In a quadcopter's outrunner this part ties bell and propeller together and spins them in two bearings at up to 8,500 rpm under load. Heights are from the arm's face. The bearings have 6 mm bores and lie at 3.5 to 8.5 and 24.5 to 29.5 mm. The upper inner ring is fixed to the shaft with retaining compound. The bell's hub, with a 6.5 mm bore, is pressed on from 33 to 39 mm. Above it come a propeller hub, 13 mm thick with a 6.05 mm bore, and an M6 lock nut up to 8 mm high. Below the lower bearing an M3 screw with a 9 mm washer squeezes a 1 mm thick O-ring to 0.8 mm against the inner ring. Lift is 40 N; the bell drives the propeller directly through its toothed seat. 1,200 a year, outdoors.

Since the toothed seat carries the drive torque, the shaft mainly has to hold things together and run true. Stainless 303 turns well and needs no coating that would spoil the fits.

The lower length is 5.98 mm, so it slides through both inner rings; the retaining compound then keeps the upper one from creeping. An 8 mm collar from 29.5 to 33 mm rests on the upper bearing and stops the bell's hub. Above it the press seat is 6.53 mm for the 6.5 mm bore, then the shaft drops to 6 mm for the propeller. The M6 thread covers the top 10 mm, which reaches through the nut.

The lower end stops at 2.7 mm, 0.8 mm beyond the bearing's lower face, which sets the O-ring's squeeze when the washer is tight. A 2.5 mm bore runs right through. It saves weight and is also the tap drill for the M3 thread, 6 mm deep. At the root of the M6 thread about 13 mm² remains, where the lift adds 40 / 13 = 3 MPa.

CAD program (CadQuery, mm):

```python
"""Motor shaft. Hollow; M6 for the propeller's nut, M3 below for the retaining screw."""

import cadquery as cq

TUBE_TOP = 29.5
SEAT_Z = 39
CAP_UNDER = 33
CAP_BORE = 6.5
CAP_PRESS = 0.03
SHAFT_D = 6
SHAFT_PLAY = 0.02
COLLAR_D = 8
SHAFT_END = 2.7
SHAFT_TOP = 60
SHAFT_TAP = 6
SHAFT_BORE = 2.5

SHAFT_LOW = [((SHAFT_D - SHAFT_PLAY) / 2 - 0.3, SHAFT_END), ((SHAFT_D - SHAFT_PLAY) / 2, SHAFT_END + 0.3), ((SHAFT_D - SHAFT_PLAY) / 2, TUBE_TOP), (COLLAR_D / 2, TUBE_TOP)]
SHAFT_HIGH = [(COLLAR_D / 2, CAP_UNDER), ((CAP_BORE + CAP_PRESS) / 2, CAP_UNDER), ((CAP_BORE + CAP_PRESS) / 2, SEAT_Z - 0.9), (SHAFT_D / 2, SEAT_Z - 0.2),
              (SHAFT_D / 2, SHAFT_TOP - 0.7), (SHAFT_D / 2 - 0.7, SHAFT_TOP)]

shaft = (
    cq.Workplane("XZ")
    .polyline([(0, SHAFT_END)] + SHAFT_LOW + SHAFT_HIGH + [(0, SHAFT_TOP)])
    .close()
    .revolve(360, (0, 0), (0, 1))
)

low_end = cq.Workplane("XY", origin=(0, 0, SHAFT_END))
shaft = shaft.cut(low_end.circle(SHAFT_BORE / 2).extrude(SHAFT_TOP))
shaft = shaft.cut(low_end.circle(3 / 2).extrude(SHAFT_TAP))

result = shaft
```
